Cables rise through the middle of a robot's base gearbox. A guard must keep the gear grease off them.

Heights are from the gearbox carrier's lower face, upward:

- 0 to 70: carrier bore, 104 mm. The face has four M6 threads on a 124 mm circle and a groove for an O-ring 108 mm inside.
- 70 to 185: input sleeve and gear, bore at least 110 mm, turning at up to 810 rpm.
- 193 to 219: blind-ended bore of 104 mm in the turntable, open in the middle for the cables.

Carrier and turntable turn together, and the guard goes with them. It is fitted from below. Grease must not pass at either end. Three cables fill a 64 mm circle and twist by 180°. At the top they are held by a rubber disc, 100 mm across and 8 thick, which needs a seat. 300 a year are needed.

Nothing loads this guard but its seals, and it turns with both parts that hold it. Aluminium 6061-T6 is enough, turned from tube.

The outside is 103.9 mm, which slides through the 104 mm bores and clears the turning sleeve by 3 mm. The bore is 94 mm, so the cables have 15 mm round them to twist in.

A flange 140 mm across and 8 thick takes the four screws and covers the O-ring in the carrier's face. The tube reaches 218 mm above it, 25 mm into the upper bore. There a groove 4 mm wide and 99.2 mm across takes a 3 mm O-ring, squeezed to 2.4 mm. This seal can slide, so the tube's length needs no fine tolerance.

The top 8 mm are bored to 98 mm for the rubber disc, which is squeezed by 2 mm and stays put. Under the groove 2.6 mm of wall remains.

The part in FreeCAD (millimetres):

```python
"""J1 cable tube."""

import math
import FreeCAD as App
import Part
from FreeCAD import Vector

Z = Vector(0, 0, 1)
M6_CLEAR = 6.6

J1_BORE = 104
J1_LENGTH = 120
J1_Z = 335
J1_MOTOR_ANGLE = 111
J1_GEAR_ROOF = 408
GROMMET_THICK = 8

J1_TUBE_FLANGE, J1_TUBE_CIRCLE, J1_TUBE_BORE = 8, 124, 94
J1_TUBE_LENGTH = J1_GEAR_ROOF + 25 - (J1_Z - J1_LENGTH)
J1_TUBE_GROOVE = (4, 2.4, 12)  # wide, deep, from the end
J1_GROMMET_BORE = 98
EDGE = 0.5


def half_section(points):
    """A half section through (radius, z) points, to revolve about z."""
    corners = [Vector(r, 0, z) for r, z in points]
    return Part.Face(Part.makePolygon(corners + corners[:1]))


def spun(points):
    return half_section(points).revolve(Vector(0, 0, 0), Z, 360)


flange_r = 140 / 2
tube_r = (J1_BORE - 0.1) / 2
bore_r = J1_TUBE_BORE / 2
grommet_r = J1_GROMMET_BORE / 2
bottom, top = -J1_TUBE_FLANGE, J1_TUBE_LENGTH
seat = top - GROMMET_THICK

# Turned tube with its outer corners chamfered
tube = spun([
    (flange_r - EDGE, bottom), (flange_r, bottom + EDGE),
    (flange_r, -EDGE), (flange_r - EDGE, 0),
    (tube_r, 0),
    (tube_r, top - EDGE), (tube_r - EDGE, top),
    (grommet_r + EDGE, top), (grommet_r, top - EDGE),
    (grommet_r, seat),
    (bore_r + EDGE, seat), (bore_r, seat - EDGE),
    (bore_r, bottom + EDGE), (bore_r + EDGE, bottom),
])

# Screw holes through the flange
holes = []
for k in range(4):
    angle = math.radians(360 * k / 4)
    x = J1_TUBE_CIRCLE / 2 * math.cos(angle)
    y = J1_TUBE_CIRCLE / 2 * math.sin(angle)
    holes.append(Part.makeCylinder(M6_CLEAR / 2, J1_TUBE_FLANGE + 1, Vector(x, y, bottom - 0.5)))

# Groove near the upper end
wide, deep, back = J1_TUBE_GROOVE
groove_z = J1_TUBE_LENGTH - back - wide
groove_r = J1_BORE / 2 - deep
groove = spun([
    (groove_r, groove_z), (J1_BORE / 2 + 1, groove_z),
    (J1_BORE / 2 + 1, groove_z + wide), (groove_r, groove_z + wide),
])

result = tube.cut(holes + [groove])
Part.show(result)
```
